One side of a robot's wrist turns on this part, and the drive for the tool's rotation passes through it. Sizes are from the wrist's side face, outward.

- Wrist: 45 H7 bore, O-ring in a 49 mm step at its mouth, six M3 on a 54 mm circle.
- Fork bearing: 6805 (25 × 37 × 7), from 12 to 19, inner ring pressed on.
- Drive shaft, 8 mm with a 10.4 mm collar: a 688 bearing (16 mm outside) from −1.5 to 3.5 and a 698 (19 mm outside) from 20 to 26, with a 1 mm wave washer on its inner side.
- Way in: through a 62 mm bore in the fork, with the wrist already in place.
- Room: a fixed cap, open 33 mm across, begins at 11. A pulley begins at 24; its hollow, 28 mm across, reaches to 27.
- Load: 650 N across the fork bearing.
- 300 a year.

Three bearings share one axis here, one outside and two inside, so I turn them all on one hollow stub.

I choose pre-hardened 42CrMo4. Strength isn't the reason: 650 N on a 10 mm lever hardly stresses it. But around the outer shaft bearing only 2.8 mm of wall is left, and steel expands with the bearings. Aluminium would change the 25 mm fit by about 0.012 mm over 40 °C.

A 45 mm spigot, 7 mm long, centres the stub in the wrist. The 60 mm flange passes the fork's 62 mm bore, covers the O-ring and takes the six screws. A 28 mm shoulder stops the 6805 at 12 mm. Beyond its seat the stub drops to 24.6 mm, so the bearing slides on freely until its last 7 mm. The stub ends at 26 mm, inside the pulley's hollow.

The bore between the two inner seats is 13.5 mm and clears the shaft's collar. The part is oiled.

The model, in CadQuery:

```python
"""Trunnion."""

import math
import cadquery as cq

CLEAR = {3: 3.4}

BEARINGS = {"688": (8, 10.6, 11, 16, 5), "698": (8, 11.5, 12, 19, 6)}  # ring diameters, width
SEATS = {size: rings[3] + 0.01 for size, rings in BEARINGS.items()}
TRUNNION = [(SEATS["688"] / 2, -7, -0.3), (22.49, -7, -0.5), (22.49, 0), (30, 0), (30, 5, -0.3), (14, 5), (14, 12), (12.505, 12), (12.505, 19.3), (12.3, 20), (12.3, 26, -0.3),
            (SEATS["698"] / 2, 26, -0.3), (SEATS["698"] / 2, 19), (6.75, 19), (6.75, 3.5), (SEATS["688"] / 2, 3.5)]


def chamfered(profile):
    """A profile with its chamfers as corners of their own."""
    points = []
    for before, (r, z, *edge), after in zip(profile[-1:] + profile[:-1], profile, profile[1:] + profile[:1]):
        if edge:
            for other in (before, after):
                share = -edge[0] / math.dist(other[:2], (r, z))
                points.append((r + (other[0] - r) * share, z + (other[1] - z) * share))
        else:
            points.append((r, z))
    return points


result = (
    cq.Workplane("XZ")
    .polyline(chamfered(TRUNNION))
    .close()
    .revolve(360, (0, 0), (0, 1))
    # Clearance holes through the flange that lies on z = 0
    .copyWorkplane(cq.Workplane("XY", origin=(0, 0, 5)))
    .polarArray(54 / 2, 0, 360, 6)
    .hole(CLEAR[3])
)
```
